Two upright plates hold a quadcopter's camera. They stand loosely in slots of a floor plate, and something has to pull them down hard so that they don't rattle. That is this part's job.

The plates are 3 mm thick, with inner faces 20 mm apart, and must stay free to clamp the 20 mm wide camera between them. Each has a slot 6.2 mm long and 2.2 mm high, its floor 0.2 mm above the floor plate. Take the line joining the slots' centres as datum. An M3 × 6 screw comes up through the 2.5 mm floor plate on the centre line, 6.5 mm behind the datum, and can only be reached from below. Aim for about 100 N on the plates, under constant shaking. Quantity: 1,500 a year.

A flat strip does this with one screw. It is routed from 2 mm carbon-epoxy sheet, with the fibres along and across the strip, to go into the 2.2 mm slots, then tumbled to take off its sharp edges.

Tabs 6 mm wide reach through both plates and end flush with their outer faces, 26 mm over all. The shoulders between are 19.8 mm across, 0.1 mm short of each plate, so the plates close on the camera and not on the key.

The screw can't be reached from above, so its thread must stay in the key: a tail runs back 11 mm from the datum and has a 4.25 mm hole for a press nut. The screw draws the tail toward the floor plate through the 0.2 mm gap, and the tabs pull the plates down. In carbon-epoxy they do so with an estimated 100 N; phenolic laminate, about a seventh as stiff, gives only some 15 N and misses the aim. The floor plate and the camera's plates bend with the key, so the estimate holds only if they are of carbon-epoxy too: their designers are asked for that, at the same 2.5 and 3 mm. Relief holes of 1.2 mm clear the corners at the tabs' roots.

The model, in FreeCAD:

```python
"""Cage key. The origin is midway between the plates, on the key's underside, 1.1 mm below the line joining the slots' centres; +y points back.
KEY_Y (that line) and KEY_SCREW_Y are measured from the middle of the quadcopter."""

import math

import FreeCAD as App
import Part
from FreeCAD import Vector

CAGE_T = 3
STRIP_T = 2  # carbon-epoxy, its fibres along x and y; phenolic laminate is too soft to pull the plates down
PLAY = 0.1  # a side, at tabs
TIP_R = 0.4  # lead-in at the corners of tabs
RELIEF_D, RELIEF_IN = 1.2, 0.25  # drilled in square inside corners
NUT_HOLE = 4.25
KEY_SCREW_Y = -50


def mirrored(half):
    """A whole outline from the corners (x, y, radius) of its +x half."""
    return half + [(-x, y, r) for x, y, r in reversed(half) if x]


CAGE_GAP = 20  # for 20 mm cameras
CAGE_FACE = CAGE_GAP / 2 + CAGE_T
KEY_Y, KEY_TAB = -56.5, 6
KEY_L, KEY_SHOULDER = 11, CAGE_GAP / 2 - PLAY  # short of the plates, so that these clamp the camera
KEY_TAIL_X, KEY_TAIL_Y = 3, KEY_SCREW_Y + 4.5  # round its press nut, behind the camera
KEY_OUTLINE = mirrored([
    (KEY_SHOULDER, -KEY_L / 2, TIP_R), (KEY_SHOULDER, -KEY_TAB / 2, 0), (CAGE_FACE, -KEY_TAB / 2, TIP_R),
    (CAGE_FACE, KEY_TAB / 2, TIP_R), (KEY_SHOULDER, KEY_TAB / 2, 0), (KEY_SHOULDER, KEY_L / 2, TIP_R), (KEY_TAIL_X, KEY_TAIL_Y - KEY_Y, 3)])
KEY_NUT = (0, KEY_SCREW_Y - KEY_Y)


def directions(corners):
    """Each corner's point and radius, with the unit vectors to the corners before and after it."""
    for before, corner, after in zip(corners[-1:] + corners, corners, corners[1:] + corners[:1]):
        p = Vector(corner[0], corner[1], 0)
        back = (Vector(before[0], before[1], 0) - p).normalize()
        ahead = (Vector(after[0], after[1], 0) - p).normalize()
        yield p, corner[2], back, ahead


def outline(corners):
    """A face from corners (x, y, radius)."""
    bends = []  # the points along each corner: three on an arc, or one
    for p, radius, back, ahead in directions(corners):
        if radius:
            half_angle = back.getAngle(ahead) / 2
            tangent = radius / math.tan(half_angle)
            middle = p + (back + ahead).normalize() * (radius / math.sin(half_angle) - radius)
            bends.append((p + back * tangent, middle, p + ahead * tangent))
        else:
            bends.append((p,))
    edges = []
    for bend, after in zip(bends, bends[1:] + bends[:1]):
        if len(bend) == 3:
            edges.append(Part.Arc(*bend).toShape())
        edges.append(Part.LineSegment(bend[-1], after[0]).toShape())
    return Part.Face(Part.Wire(edges))


def reliefs(*outlines):
    """The centres of the relief holes, one in each square inside corner."""
    centres = []
    for corners in outlines:
        for p, radius, back, ahead in directions(corners):
            if not radius:
                p += (back + ahead) * RELIEF_IN
                centres.append((p.x, p.y))
    return centres


def hole(centre, diameter):
    """A cutter right through the strip."""
    return Part.makeCylinder(diameter / 2, STRIP_T + 2, Vector(centre[0], centre[1], -1))


key = outline(KEY_OUTLINE).extrude(Vector(0, 0, STRIP_T))
for centre in reliefs(KEY_OUTLINE):
    key = key.cut(hole(centre, RELIEF_D))
key = key.cut(hole(KEY_NUT, NUT_HOLE))

result = key
Part.show(result)
```
